The closing plate of a vacuum valve between a chamber and its pump; it also throttles the pump during coating. Datum: the seat's flat face and the valve's axis, up being open.

- Seat: bore Ø150, surrounded at Ø170 by a lip 2 high. The barrel above has a bore of Ø175.
- Lift: 0 shut, 10 throttling, 100 open. At 10 it should pass about 27 L/s, and hardly change if the lift is a little off.
- Seal: FKM O-ring 154 x 4, which must stay in the plate when it lifts.
- Drive: a Ø20 rod with an M12 thread 14 long. Its shoulder lands 26.5 above the seat. A Ø48 bellows end is welded on at that height and must not take the tightening torque.
- Load: 4.0 kN from the rod, and 1 bar from either side.
- 40 a year.

Throttling sets the shape. A flat plate's gap would grow with every bit of lift. A skirt of Ø146, 15 deep, still stands 5 mm in the seat's bore at the 10 mm stop, so the 2 mm ring gap governs the flow rather than the lift.

The plate is Ø168, which clears the lip by 1 mm and the barrel by 3.5. It is 10 mm thick at the boss, where the rod's force bends it most, and thins to 7 at the rim. The M12 hole is blind, so air inside the bellows can't pass through it. A recess of 1.5 mm centres the bellows' end.

The O-ring sits in a dovetail 3.1 deep, which keeps it in and squeezes it by 22%. A 7.5 mm entry lets the cutter in, and later a pick. Two 6 mm holes underneath take a pin spanner that holds the plate against the rod's torque. It is turned from 304, with the groove milled.

CAD program (OpenSCAD, mm):

```openscad
/* Valve plate. */

$fn = 240;

PITCH = 1.75;  // M12
CORE = 10.2;
ISO_BORE = 150;
GLAND_DEPTH = 0.78;  // an O-ring's groove, in cords
DOVETAIL_MOUTH = 0.85;  // in cords
DOVETAIL_FLANK = 60;  // degrees from the floor
SLIP = 0.1;
POPPET_D = 168;
POPPET_T = 10;
POPPET_BOSS = 28;
POPPET_RING = [154, 4];  // bore, cord
BELLOWS_D = 48;
BELLOWS_SEAT = 1.5;
POPPET_ENTRY = 7.5;
SPANNER_HOLE = 6;
SPANNER_R = 20;
THROTTLE_GAP = 2;
THROTTLE_SKIRT = 15;
THROTTLE_WALL = 3;
THROTTLE_D = ISO_BORE - 2 * THROTTLE_GAP;
eps = 0.01;

inside = THROTTLE_D - 2 * THROTTLE_WALL;

// The groove of an O-ring: its depth, and its width at the mouth and at the floor
function gland_depth(ring) = round(GLAND_DEPTH * ring[1] * 10) / 10;
function gland_mouth(ring) = round(DOVETAIL_MOUTH * ring[1] * 10) / 10;
function gland_root(ring) = gland_mouth(ring) + 2 * gland_depth(ring) / tan(DOVETAIL_FLANK);

// Revolves [diameter, z] points about z.
module turned(points) {
    rotate_extrude()
        polygon([for (p = points) [p[0] / 2, p[1]]]);
}

// A round cutter from the open face at z to its floor.
module bore(d, z, floor_z) {
    start = z + (z > floor_z ? eps : -eps);
    translate([0, 0, min(start, floor_z)])
        cylinder(d = d, h = abs(start - floor_z));
}

// A blind thread downward from the face at z; the drill runs on 1.5 pitches.
module tapped(d, z, depth) {
    bore(d, z, z - depth);
    bore(CORE, z, z - depth - 1.5 * PITCH);
}

// An O-ring's dovetail groove, upward from the underside at z = 0.
module ring_groove(ring) {
    middle = ring[0] + ring[1];
    mouth = gland_mouth(ring);
    root = gland_root(ring);
    depth = gland_depth(ring);
    turned([
        [middle - mouth, -eps],
        [middle + mouth, -eps],
        [middle + mouth, 0],
        [middle + root, depth],
        [middle - root, depth],
        [middle - mouth, 0]
    ]);
}

difference() {
    // plate, boss and throttle skirt
    turned([
        [0, 0],
        [inside, 0],
        [inside, -THROTTLE_SKIRT],
        [THROTTLE_D - 1, -THROTTLE_SKIRT],
        [THROTTLE_D, 1 - THROTTLE_SKIRT],
        [THROTTLE_D, 0],
        [POPPET_D, 0],
        [POPPET_D, POPPET_T - 3],
        [BELLOWS_D + 4, POPPET_T],
        [BELLOWS_D + 4, POPPET_BOSS],
        [0, POPPET_BOSS]
    ]);

    ring_groove(POPPET_RING);

    // the cutter goes in here, and the ring is picked out
    translate([(POPPET_RING[0] + POPPET_RING[1]) / 2, 0, 0])
        bore(POPPET_ENTRY, 0, gland_depth(POPPET_RING));

    bore(BELLOWS_D + SLIP, POPPET_BOSS, POPPET_BOSS - BELLOWS_SEAT);
    tapped(12, POPPET_BOSS - BELLOWS_SEAT, 17);

    // a pin spanner holds it while the rod is tightened
    for (a = [0, 180])
        rotate([0, 0, a])
            translate([SPANNER_R, 0, 0])
                bore(SPANNER_HOLE, 0, SPANNER_HOLE);
}
```
